Two sliding jaws stand out through the nose of an air gripper, and this cover keeps dirt from the mechanism between them. It lies in a round recess of 34.8 mm, cut off by flats 28 mm apart and 2 mm deep. From the centre, the jaws' necks are 7.6 mm wide; their inner ends move between 4.2 and 7.5 mm out, and their outer ends between 15.7 and 19 mm. Behind the cover, the gap between the jaws' feet opens to 7.4 mm and should stay roofed. Fingers sweep 0.3 mm above the recess's rim. The housing has #2-56 threads 9.3 mm either side of the centre, square to the jaws' travel. The cover carries no working load, and 500 a year are required.

With no load to carry, a flat piece is enough: 2 mm 5052-H32 sheet, laser cut, countersunk and anodised. Its thickness fills the recess, so the front lies flush under the fingers.

The outline is a 27.7 mm disc, just inside the flats. Two slots, open at the rim, let the jaws travel outward. They are 8.4 mm wide, which leaves 0.4 mm on each side of a neck.

The bridge between the slots is 7.6 mm wide. That covers the 7.4 mm gap when the jaws are open, and still leaves 0.4 mm to each neck when they are closed. The slots' inner corners have a 0.5 mm radius. Countersunk holes at 9.3 mm keep the screw heads flush too.

The part in build123d (millimetres):

```python
"""Nose cover."""

from build123d import *

COVER_D, COVER_T = 27.7, 2
COVER_BRIDGE, COVER_SLOT_W, COVER_CORNER = 7.6, 8.4, 0.5  # the bridge roofs the gap between the open jaws' feet
COVER_SCREW_Z = 9.3
CLEARANCE_2 = 2.6  # hole for a #2 screw
FLAT_HEAD_D = 5
FLAT_HEAD_ANGLE = 82

with BuildPart() as cover:
    with BuildSketch() as blank:
        Circle(COVER_D / 2)
        with PolarLocations(COVER_BRIDGE / 2, 2):  # slots for the jaws
            Rectangle(COVER_D, COVER_SLOT_W, align=(Align.MIN, Align.CENTER), mode=Mode.SUBTRACT)
        fillet([v for v in blank.vertices() if abs(v.X) < COVER_BRIDGE], COVER_CORNER)
    extrude(amount=COVER_T)
    with Locations(*[(0, up * COVER_SCREW_Z, COVER_T) for up in (-1, 1)]):
        CounterSinkHole(CLEARANCE_2 / 2, FLAT_HEAD_D / 2, counter_sink_angle=FLAT_HEAD_ANGLE)

result = cover.part
```
